A toy excavator needs an exhaust pipe on its engine cover, curved so that its open end points to the rear. It stands in a hole 4.05 mm in diameter and 2.9 mm deep in the cover's flat roof, where there is room for a foot 9 mm across; nothing limits its height. It carries no working load but gets knocked by children's hands, it must show no sharp end, and 200,000 are needed a year.

Knocks decide the proportions: the pipe is short and thick, 5.8 mm in diameter and about 12 mm high. It rises 3.4 mm, then bends through 72° on a 5 mm radius, so its mouth faces back and slightly up.

A 4 mm spigot, 2.9 mm long, fills the hole and gives glue a surface. A 7.4 mm collar above it covers the hole's edge and spreads a sideways knock over the roof.

It is moulded in ABS, with the parting through the plane of the bend. A solid pipe of this thickness would sink, so two slides core it. One forms a 2 mm hole up through the spigot. The other forms a conical mouth, 3.9 mm wide and 3 mm deep, which looks like an open pipe and leaves a blunt lip of about 1 mm.

Both cores reach into the bend. If the hole ended 4.6 mm above the roof and the mouth at the tip of its cone, about 5.5 mm of the bend between them would be solid, 5.8 mm thick, and would sink. So the hole ends 5.8 mm above the roof, and a bore 1.6 mm wide carries the mouth on from 3 mm to 5.9 mm deep. That leaves about 1.5 mm of wall on the outside of the bend, 0.9 mm between the cores, and no spot thicker than about 3 mm.

The model, in CadQuery:

```python
"""Exhaust."""

import math
import cadquery as cq

LEAST_DRAFT = 0.5


def polar(r, angle, about=(0, 0)):
    return about[0] + r * math.cos(math.radians(angle)), about[1] + r * math.sin(math.radians(angle))


def core(d, z0, z1, draft, on=cq.Plane.XY()):
    """A round core of diameter d at z0; it narrows toward z1 by the draft."""
    length = abs(z1 - z0)
    end_radius = d / 2 - length * math.tan(math.radians(draft))
    direction = on.zDir * math.copysign(1, z1 - z0)
    return cq.Workplane(obj=cq.Solid.makeCone(d / 2, end_radius, length, on.toWorldCoords((0, 0, z0)), direction))


EXHAUST_RISE, EXHAUST_BEND, EXHAUST_TURN, EXHAUST_D = 3.4, 5, 72, 5.8
mouth_x, mouth_z = polar(EXHAUST_BEND, 180 - EXHAUST_TURN, (EXHAUST_BEND, EXHAUST_RISE))
normal_x, normal_z = polar(1, 90 - EXHAUST_TURN)
EXHAUST_MOUTH = cq.Plane((mouth_x, 0, mouth_z), (0, 1, 0), (normal_x, 0, normal_z))

bend = (
    cq.Workplane("XY", origin=(0, 0, EXHAUST_RISE))
    .circle(EXHAUST_D / 2)
    .revolve(EXHAUST_TURN, (EXHAUST_BEND, 0), (EXHAUST_BEND, 1))
)

pipe = (
    cq.Workplane("XY")
    .circle(EXHAUST_D / 2)
    .extrude(EXHAUST_RISE)
    .union(bend)
    .union(cq.Workplane(EXHAUST_MOUTH).circle(EXHAUST_D / 2).extrude(3.4))
    .union(cq.Workplane("XY").circle(7.4 / 2).extrude(2.4))
    .union(cq.Workplane("XY").circle(4 / 2).extrude(-2.9))
    .cut(core(3.9, 3.4, 0.4, 20, on=EXHAUST_MOUTH))
    # Both cores reach into the bend, which would sink if it were solid
    .cut(core(1.6, 0.5, -2.5, LEAST_DRAFT, on=EXHAUST_MOUTH))
    .cut(core(2, -2.9, EXHAUST_RISE + 2.4, LEAST_DRAFT))
)

result = pipe
```
